Filler wire for a welding gun passes through this part on its way from a flexible conduit to a thin guide tube. The part also fixes the guide to its arm. Positions count along the wire from the middle of the arm.

- Wire: 1.2 mm, sliding all day.
- Arm: 8 mm thick, with an 8.2 mm wide slot, clamped between two M8 nuts 6.8 mm high.
- Conduit coupling: M8 female thread, with its mouth at -13 mm. It needs about 9 mm of thread.
- Guide tube: 5 mm outside, 3 mm bore, bonded in, starting at 32 mm.
- Cap nut over the joint: M8 thread from 29 to 37.5 mm, then a 6.8 mm bore to its floor at 40 mm, which tightens on this part's end.
- The guide must draw back at least 10 mm through the arm.
- 200 wanted each year.

Coupling, clamp nuts and cap nut all take M8, so one thread along nearly the whole length serves all three and gives the adjustment for nothing. The stud is turned from stainless 420, which resists the sliding wire better than brass would.

It is 62 mm long, from -22 to 40 mm. Behind the arm that gives the coupling its 9 mm of thread. In front, 18 mm of thread lies free between the clamp nut and the cap nut, so the guide can draw back that far.

The 3 mm bore matches the guide tube's, and the tube sits in a socket 5.1 mm wide and 8 mm deep. The wire therefore meets no step, and the glue has 0.05 mm all round.

The last 2.5 mm is a plain 6.4 mm nose, clear of the cap nut's 6.8 mm bore, so the nut's floor presses on it before the thread runs out. Its wall is only 0.65 mm: the cap nut should be tightened lightly.

CAD program (OpenSCAD, mm):

```openscad
// Guide stud. Threaded M8 up to its plain nose; two nuts set how far the tip reaches.

$fn = 96;

GUIDE_START = -22;
GUIDE_END = 40;
GUIDE_TUBE = 5;

GUIDE_SEAT = 8;
STUD_NOSE = 2.5;
STUD_NOSE_D = 6.4;
STUD_CHAMFER = 0.9;

shoulder = GUIDE_END - STUD_NOSE;

// A round piece from its half section, with corners (diameter, z).
module turned(corners) {
    rotate_extrude()
        polygon([for (c = corners) [c[0] / 2, c[1]]]);
}

module stud() {
    turned([
        [3, GUIDE_START],
        [8 - 2 * STUD_CHAMFER, GUIDE_START],
        [8, GUIDE_START + STUD_CHAMFER],
        [8, shoulder - (8 - STUD_NOSE_D) / 2],
        [STUD_NOSE_D, shoulder],
        [STUD_NOSE_D, GUIDE_END],
        [GUIDE_TUBE + 0.1, GUIDE_END],
        [GUIDE_TUBE + 0.1, GUIDE_END - GUIDE_SEAT],
        [3, GUIDE_END - GUIDE_SEAT]
    ]);
}

stud();
```
